60 a year, for an indoor robot's drive wheels. The part holds a wheel's bearings, so that the gearhead's shaft carries no weight.

Measure outward along the wheel axis from the gearhead's face.

- A 6 mm steel arm lies on that face, with a 54.6 mm hole and four M4 threads on a 66 mm circle. Four gearhead screws on a 94 mm circle have 8.5 mm heads on its outer side.
- Two 6005 bearings (25 × 47 × 12) sit at 7 to 19 and 31 to 43, with a spacer between. They go in from the gearhead's side and are held by a 47 mm DIN 472 circlip.
- A ring on the gearhead's pilot, 46.96 mm outside and 4.5 long, centres this part by its bore.
- The axle's hub flange, 56 mm across, starts at 48 and turns.

The wheel's middle is at 50. Worst radial load there: 300 N.

Both bearings and the centring ring need one true bore, so the part is turned in a single chucking from aluminium 6061. The 47 mm seat runs from the gearhead's end to a lip at 43, which stops the outer bearing. The circlip groove lies just before the inner bearing.

The 54 mm spigot has 0.6 mm of play in the arm's hole, 0.3 a side. The ring does the centring, so a laser-cut hole is good enough.

The flange is 76 mm across, nearly 5 mm clear of the gearhead screws' heads, and 8 mm thick. The load tilts it with 300 N × 44 mm = 13.2 N m, which puts about 120 N on the most loaded M4 screw, little for its size.

The barrel is 56 mm across, 4.5 mm thick over the bearings. At the flange it sees 300 × 36 / 8,690 mm³ = 1.2 MPa; the wall is there to keep the seats round. It ends at 46, 2 mm short of the turning hub.

The model, in CadQuery:

```python
"""Axle housing."""

import cadquery as cq

SEAT_D = 47
SPIGOT_D = 54
FLANGE_D = 76
BARREL_D = 56
FLANGE_PCD = 66
AXLE_BEARING_W = 12
AXLE_BEARINGS_Z = (7, 31)
AXLE_FLANGE_T = 8
HOUSING_GROOVE = (49.5, 5.15, 7)
ARM_T = 6
CLEAR = {3: 3.4, 4: 4.5, 5: 5.5, 6: 6.6, 12: 12.5}

AXLE_FLANGE = ARM_T + AXLE_FLANGE_T
AXLE_LIP = AXLE_BEARINGS_Z[1] + AXLE_BEARING_W


def groove(inner, outer, z0, z1):
    return (
        cq.Workplane("XY", origin=(0, 0, z0))
        .circle(outer / 2)
        .circle(inner / 2)
        .extrude(z1 - z0)
    )


def make_axle_housing():
    housing = (
        cq.Workplane("XZ")
        .moveTo(SEAT_D / 2, 0.5 + 0.8)
        .line(0.8, -0.8)
        .lineTo(SPIGOT_D / 2 - 0.6, 0.5)
        .line(0.6, 0.6)
        .lineTo(SPIGOT_D / 2, ARM_T)
        .lineTo(FLANGE_D / 2 - 0.5, ARM_T)
        .line(0.5, 0.5)
        .lineTo(FLANGE_D / 2, AXLE_FLANGE - 0.5)
        .line(-0.5, 0.5)
        .lineTo(BARREL_D / 2, AXLE_FLANGE)
        .lineTo(BARREL_D / 2, AXLE_LIP + 3 - 1)
        .line(-1, 1)
        .lineTo(20.5 + 0.5, AXLE_LIP + 3)
        .line(-0.5, -0.5)
        .lineTo(20.5, AXLE_LIP)
        .lineTo(SEAT_D / 2, AXLE_LIP)
        .close()
        .revolve(360, (0, 0, 0), (0, 1, 0))
    )
    return (
        housing.cut(groove(SEAT_D - 1, *HOUSING_GROOVE))
        .copyWorkplane(cq.Workplane("XY", origin=(0, 0, AXLE_FLANGE)))
        .polarArray(FLANGE_PCD / 2, 0, 360, 4)
        .hole(CLEAR[4], AXLE_FLANGE_T)
    )


result = make_axle_housing()
```
